This pinion drives a robot carriage along a hardened, straight-toothed rack of module 4 and 20° pressure angle, whose teeth are 30 mm wide. The rack's pitch line runs 44 mm from the pinion's axis. The pinion sits on a gearbox's 32 mm shaft, which is 0.04 mm over size and has a key 10 mm wide; the key stands 3 mm above the shaft and is 27 mm long. The force at the teeth is 2,750 N in steady use and 5,500 N at peak, in both directions, at up to 104 rpm. A wick oiler wets the mesh, but grinding dust is about. 100 a year.

The distance to the pitch line sets the count: 2 × 44 / 4 = 22 teeth. The face is 30 mm, as wide as the rack. At 5,500 N the root stress is about 5,500 / (30 × 4 × 0.33) = 139 MPa. That is modest, but the flanks run in dust against a hardened rack, so they are case-hardened. 16MnCr5 keeps a tough core for the reversing load.

The peak torque is 242 N m. If the key took all of it, it would press on the hub with 15,100 / (27 × 3) = 187 MPa; the shrink fit on the over-size shaft takes part of that. Some 19 mm of steel remain between keyway and tooth root, so the hub needs no collar. The teeth are 0.16 mm thinner than nominal, for play in the mesh. The blank is turned, hobbed, broached and hardened. The bore is ground last, because hardening moves it.

The part in CadQuery (millimetres):

```python
"""Track pinion."""

import math
import cadquery as cq

KEY = {8: (3, 1.4), 14: (5, 2.3), 16: (5, 2.3), 22: (6, 2.8), 32: (10, 3.3), 58: (16, 4.3), 80: (22, 5.4)}  # DIN 6885, by shaft: width, depth in the hub
LEAD_IN = 0.5
BACKLASH = 0.04  # of the module, off each gear's teeth
SKIM = 0.5  # ground off the seats of weldments


def polar(r, angle):
    return (r * math.cos(math.radians(angle)), r * math.sin(math.radians(angle)))


def gear(module, teeth):
    """Involute teeth of 20 degrees, one of them on +x."""
    pitch, slant = module * teeth / 2, math.radians(20)
    base, root, tip = pitch * math.cos(slant), pitch - 1.25 * module, pitch + module
    roll = lambda r: math.tan(a := math.acos(min(base / r, 1))) - a
    half = lambda r: math.degrees((math.pi / 2 - BACKLASH) * module / (2 * pitch) + roll(pitch) - roll(r))
    foot = max(base, root + 0.3 * module)
    heel = half(foot) + math.degrees(0.25 * module / root)
    radii = (foot, (foot + tip) / 2, tip)
    point = lambda r, angle: cq.Vector(*polar(r, angle))
    edges = []
    for k in range(teeth):
        middle = 360 * k / teeth
        for way in (-1, 1):
            edges.append(cq.Edge.makeThreePointArc(*[point(r, middle + way * half(r)) for r in radii]))
            a, b = point(foot, middle + way * half(foot)), point(root, middle + way * heel)
            edges.append(cq.Edge.makeTangentArc(a, a * -1, b))
        edges.append(cq.Edge.makeLine(point(tip, middle - half(tip)), point(tip, middle + half(tip))))
        edges.append(cq.Edge.makeLine(point(root, middle + heel), point(root, middle + 360 / teeth - heel)))
    return cq.Wire.assembleEdges(edges)


def keyway(shaft, z0, z1):
    width, depth = KEY[shaft]
    return (
        cq.Workplane("XY", origin=(0, 0, z0))
        .box(shaft / 2 + depth, width, z1 - z0, centered=(False, True, False))
    )


BED_TOP = 300
RACK_MODULE = 4
PINION_TEETH = 22
RACK_BAR = (40, 30)
STRIP_T = 10
RACK_Z = BED_TOP + STRIP_T - SKIM
DRIVE_Z = 362
GEARBOX_SHAFT = 32
C = LEAD_IN
TRACK_PINION = (RACK_MODULE, PINION_TEETH, GEARBOX_SHAFT, RACK_Z - DRIVE_Z, RACK_Z + RACK_BAR[1] - DRIVE_Z)


def spur_gear(module, teeth, bore, z0, z1):
    wheel = cq.Workplane("XY").add(gear(module, teeth)).toPending().extrude(z1 - z0).translate((0, 0, z0))
    hole = (
        cq.Workplane("XZ")
        .polyline([(0, z0), (bore / 2 + C, z0), (bore / 2, z0 + C), (bore / 2, z1 - C), (bore / 2 + C, z1), (0, z1)])
        .close()
        .revolve(360, (0, 0, 0), (0, 1, 0))
    )
    return wheel.cut(hole).cut(keyway(bore, z0, z1))


result = spur_gear(*TRACK_PINION)
```
